Once the motor of a small actuator has been plugged in, this part closes the access opening in the rear of its plastic housing, and it comes off again for repairs. Seen from outside, the opening is 39.3 mm wide and 32.3 mm high with 4.15 mm corners; its sides close in by 3 degrees down to two ears 2.2 mm below the surface, and two M3 countersunk screws pass through the ears 28 mm apart, 3 mm below the opening's centre. Nothing may stand out from the rear, the only load is the screws' clamping, and 2,000 are needed a year.

The lid has to match a moulded housing, so it is moulded in ABS too. It is a flat plate, 39 x 32 mm with 4 mm corners, which leaves 0.15 mm of play all round.

Its edges taper by 3 degrees like the opening's. The gap stays even through the thickness, and the taper also releases the lid from the mould.

At 2.2 mm thick it lies on the ears and ends flush with the rear. The screws sit in countersinks 6.9 mm across, which start 0.1 mm below the surface so that the heads do not stand out. Each countersink goes 1.85 mm deep and leaves 0.35 mm of plain hole under it. That is thin, but the ear lies directly behind and takes the clamping.

CAD program (OpenSCAD, mm):

```openscad
// Rear lid.
//
// The origin lies on the outer face, midway between the screws and 3 mm below the opening's centre.
// X points down, Y across and Z into the housing.

$fn = 96;

REAR_WALL = 2.2;
CLEAR_M3 = 3.4;
COVER_SINK_D = 6.9;
LID_W = 39;
LID_H = 32;
LID_UP = 3;
LID_R = 4;
LID_DRAFT = 3;
REAR_HOLES = 28;
SPACER_POINTS = [for (side = [1, -1]) [0, side * REAR_HOLES / 2]];

eps = 0.01;

// What a hole takes away above z = 0: [diameter, depth] from the mouth up.
module stepped_hole(steps) {
    outline = [for (s = steps) [s[0] / 2, s[1]]];
    rotate_extrude()
        polygon([[0, steps[0][1]], each outline, [0, steps[len(steps) - 1][1]]]);
}

module lid_plate() {
    translate([-LID_UP, 0, 0])
        hull()
            for (x = [-1, 1], y = [-1, 1])
                translate([x * (LID_H / 2 - LID_R), y * (LID_W / 2 - LID_R), 0])
                    cylinder(h = REAR_WALL, r1 = LID_R, r2 = LID_R - REAR_WALL * tan(LID_DRAFT));
}

sunk = 0.1 + (COVER_SINK_D - CLEAR_M3) / 2;

difference() {
    lid_plate();
    for (p = SPACER_POINTS)  // for ISO 10642 M3
        translate(p)
            stepped_hole([
                [COVER_SINK_D, -eps],
                [COVER_SINK_D, 0.1],
                [CLEAR_M3, sunk],
                [CLEAR_M3, REAR_WALL + eps]
            ]);
}
```
